A ball-shaped robot, 47.5 mm in radius, wears a dark band all round, between its lower shell and its cap. It hides lamps and sensors, and passes red laser light, icon light and near infrared. Radii are from the ball's centre; b is the bearing from the front.

- Lower joint, elevation in degrees: 4.7 − 14.1 cos b + 0.3 cos 2b − 3.2 cos 3b − 0.8 cos 4b. The shell's tongue stands 2° above it, outer radius 46.37.
- Upper joint: 37.2 + 6.8 cos b + 1.9 cos 2b − 2.8 cos 3b. The cap's rebate there is 2.2° high, radius 46.45.
- In front, 14.5° up, a lens ring is bonded in a cone: 13.2 across at 47.04 from the centre, opening outward at 31° to its axis.
- 4° below the horizon in front, a soft sensor seal reaches radius 45.45 and needs 0.1 to 0.2 squeeze.

It meets claws and knocks. Our tools have two slides at most. We build 60,000 robots a year.

Light must pass and the inside must stay hidden, so the band is smoked polycarbonate, which also stands knocks well. It is moulded in polished steel. Bare, it would not stand claws: polycarbonate scratches easily, and scratches scatter the laser's and the sensor's light. Its outside therefore has a clear hard coat, 5 to 10 µm thick, sprayed on and cured under ultraviolet light. The upper tongue and the lens ring's cone are masked from it, for their bonds.

A wall of 2.2 mm puts the inner face at radius 45.3, which squeezes the sensor's seal by 0.15. At the lower edge a rebate of radius 46.45 and 2.2° takes the shell's tongue, with 0.08 radial play. At the upper edge the band continues 2° as a tongue of radius 46.37, bonded behind the cap. Both laps block light and hide small errors in the joints.

The mould opens along an axis leaning 15° forward from upright. Square to that axis, the ball's widest line lies below the lower joint at every bearing, by 1° at the closest. The closed band therefore comes off its core without an undercut. Only the lens ring's cone points another way, and one slide forms it.

The model, in CadQuery:

```python
"""Visor. It faces -y, and z is measured up from the floor: the ball's centre lies at z = 41.7."""

from math import cos, radians, sin, sqrt, tan
import cadquery as cq

BALL_R = 47.5
HEIGHT = 89.2
BALL_Z = HEIGHT - BALL_R
LOWER_SEAM = (4.7, -14.1, 0.3, -3.2, -0.8)  # elevation of a seam round the ball: degrees of cos(0), cos(bearing), cos(2 bearing) ...
UPPER_SEAM = (37.2, 6.8, 1.9, -2.8)
LAP, LAP_R, LAP_PLAY = 2, 46.45, 0.08  # tongue behind each seam: degrees high, radius of its rebate
VISOR_WALL = 2.2  # without the clear hard coat on its outside, 0.005 to 0.01 thick
LENS_TILT = 14.5
RING_D = 13.2
RING_CONE = 31
CENTRE = cq.Vector(0, 0, BALL_Z)


def on_ball(bearing, elevation, radius=BALL_R):
    a, e = radians(bearing), radians(elevation)
    return CENTRE + cq.Vector(sin(a) * cos(e), -cos(a) * cos(e), sin(e)) * radius


def ball(radius):
    return cq.Workplane("XY", origin=CENTRE).sphere(radius)


def seam(terms, bearing):
    return sum(term * cos(radians(k * bearing)) for k, term in enumerate(terms))


def ring(terms, lift, radius):
    """A closed curve along a seam, `lift` degrees higher, all round the ball: six edges of equal length."""
    bearings = range(0, 360, 10)
    points = [on_ball(a, seam(terms, a) + lift, radius) for a in bearings]
    curve = cq.Edge.makeSpline(points, periodic=True, parameters=[float(i) for i in range(len(points) + 1)])
    ends = [0.0] + [round(curve.paramAt(k / 6), 4) for k in range(1, 6)] + [float(len(points))]
    return [curve.trim(start, end) for start, end in zip(ends, ends[1:])]


def between(low_terms, low_lift, high_terms, high_lift):
    """All of the wall that lies between two seams, each lifted by some degrees: the seams' faces point at the ball's centre."""
    inside, outside = BALL_R / 2, 2 * BALL_R
    rings = [
        ring(low_terms, low_lift, inside),
        ring(low_terms, low_lift, outside),
        ring(high_terms, high_lift, outside),
        ring(high_terms, high_lift, inside),
    ]
    faces = [
        cq.Face.makeRuledSurface(a, b)
        for first, second in zip(rings, rings[1:] + rings[:1])
        for a, b in zip(first, second)
    ]
    return cq.Workplane(obj=cq.Solid.makeSolid(cq.Shell.makeShell(faces)))


RING_RIM = sqrt(BALL_R**2 - (RING_D / 2) ** 2)


def ring_radius(z):
    return RING_D / 2 + (z - RING_RIM) * tan(radians(RING_CONE))


def make_visor():
    # the lens ring's seat
    low, high = RING_RIM - VISOR_WALL - 0.5, RING_RIM + 1
    seat = cq.Solid.makeCone(
        ring_radius(low),
        ring_radius(high),
        high - low,
        pnt=on_ball(0, LENS_TILT, low),
        dir=on_ball(0, LENS_TILT, 1) - CENTRE,
    )

    # rebate for the lower shell's tongue
    rebate = ball(LAP_R).intersect(between(LOWER_SEAM, -LAP, LOWER_SEAM, LAP + 0.2))

    # leaves a tongue for the cap
    step = between(UPPER_SEAM, 0, UPPER_SEAM, 2 * LAP).cut(ball(LAP_R - LAP_PLAY))

    return (
        ball(BALL_R)
        .cut(ball(BALL_R - VISOR_WALL))
        .cut(cq.Workplane(obj=seat))
        .intersect(between(LOWER_SEAM, 0, UPPER_SEAM, LAP))
        .cut(rebate)
        .cut(step)
    )


result = make_visor()
```
